The bridge of our overhead gantry robot rides on two flat truck plates, and its beams must sit 80 mm above them. Design the spacer that goes between; we need 16 a year.

Measure from the plate's top and its inner edge. The plate is 160 mm wide, with two 9 mm holes on the spacer's centreline, 20 and 145 mm from that edge. On top, a cast bracket 36 mm wide bears on the same centreline and brings down an M8 screw 30 mm from the edge. A beam's face rises 40 mm to one side of the centreline, starting at the spacer's top. Some inner ends get an 80 mm square cover with four 6.6 mm holes on a 40 mm square.

Each spacer takes up to 700 N down and 200 N up. It's used indoors, and must come apart with hand tools.

The spacer has to accept M8 screws from below and above, and M6 screws in one end. An 80 x 80 extrusion in 6063 does that almost as it comes. It is exactly the height asked, and each face has a groove for M8 slot nuts. The plate's two screws and the bracket's screw therefore need no drilled holes, and can shift along the groove while the bridge is squared.

It is sawn 160 mm long, to the plate's full width. The section already has four small ports on a 40 mm square. They are tapped M6, 16 deep, at the inner end only, where the cover goes. Every piece is tapped, so any one can take a cover.

The beam's face stands over one edge of the spacer, so the 700 N come down that side's 3 mm wall, which steps 12.8 mm inward round its groove. The groove's floor takes most of the bending, so all of it is counted there: 700 × 12.8 = 8960 N mm. In the 27 mm down to the groove, the load spreads from the bracket's 36 mm to at least 60 mm, 30 mm to each side of the screw. That gives 60 × 3² / 6 = 90 mm³, or 100 MPa. Compression adds 700 / (3 × 60) = 4 MPa. The total of about 104 MPa is well under the 170 MPa at which 6063-T6 yields. The piece is tumbled after sawing and tapping to take off the burrs.

The part in CadQuery (millimetres):

```python
"""Truck stub: the spacer, along z from its inner end at z = 0. Its axis lies 40 mm above the plate's top."""

import math
import cadquery as cq

TAP_DRILL = {2.5: 2.05, 3: 2.5, 4: 3.3, 5: 4.2, 6: 5, 8: 6.8}

CELL, HALF_CELL = 80, 40  # the profiles' modules
SLOT, LIP, SLOT_DEEP, SLOT_WIDE, PROFILE_WALL = 8.2, 4.5, 12.8, 20, 3  # groove 8, for M8 slot nuts
CAP_SCREWS = 40  # square of the four small screw ports in an 80 cell
TRUCK_IN = -90
TRUCK_OUT = 70
LENGTH = TRUCK_OUT - TRUCK_IN


def slot_outline(grow=0):
    """A groove in a face that looks along +y, or the wall round it."""
    half = [(SLOT / 2 + grow, 1), (SLOT / 2 + grow, grow - LIP), (SLOT_WIDE / 2 + grow, grow - LIP), (SLOT_WIDE / 2 + grow, -LIP - 2.5 - grow / 2), (SLOT / 2 + 0.7 + grow / 2, -SLOT_DEEP - grow)]
    if grow:
        half = [(SLOT_WIDE / 2 + grow, -1), *half[3:]]
    return half[::-1] + [(-x, y) for x, y in half]


def cell_profile(length):
    """80 x 80: a groove in each outer face, a screw port in the middle and four on the diagonal webs."""
    inside = CELL - 2 * PROFILE_WALL
    profile = (
        cq.Workplane("XY").rect(CELL, CELL).extrude(length)
        .edges("|Z").fillet(3)
        .cut(cq.Workplane("XY").rect(inside, inside).extrude(length))
    )

    face = cq.Workplane("XY", origin=(0, HALF_CELL, 0))
    wall = face.polyline(slot_outline(PROFILE_WALL)).close().extrude(length)
    groove = face.polyline(slot_outline()).close().extrude(length)
    for turn in (0, 90, 180, 270):
        profile = profile.union(wall.rotate((0, 0, 0), (0, 0, 1), turn))
        profile = profile.cut(groove.rotate((0, 0, 0), (0, 0, 1), turn))

    web = cq.Workplane("XY").rect((CELL - PROFILE_WALL) * math.sqrt(2), PROFILE_WALL).extrude(length)
    for turn in (45, -45):
        profile = profile.union(web.rotate((0, 0, 0), (0, 0, 1), turn))

    return (
        profile
        .union(cq.Workplane("XY").circle(7.5).extrude(length))
        .union(cq.Workplane("XY").rarray(CAP_SCREWS, CAP_SCREWS, 2, 2).circle(5.8).extrude(length))
        .cut(cq.Workplane("XY").circle(TAP_DRILL[8] / 2).extrude(length))
        .cut(cq.Workplane("XY").rarray(CAP_SCREWS, CAP_SCREWS, 2, 2).circle(TAP_DRILL[6] / 2).extrude(length))
    )


stub = cell_profile(LENGTH).cut(
    cq.Workplane("XY").rarray(CAP_SCREWS, CAP_SCREWS, 2, 2).circle(6 / 2).extrude(16)
)

result = stub
```
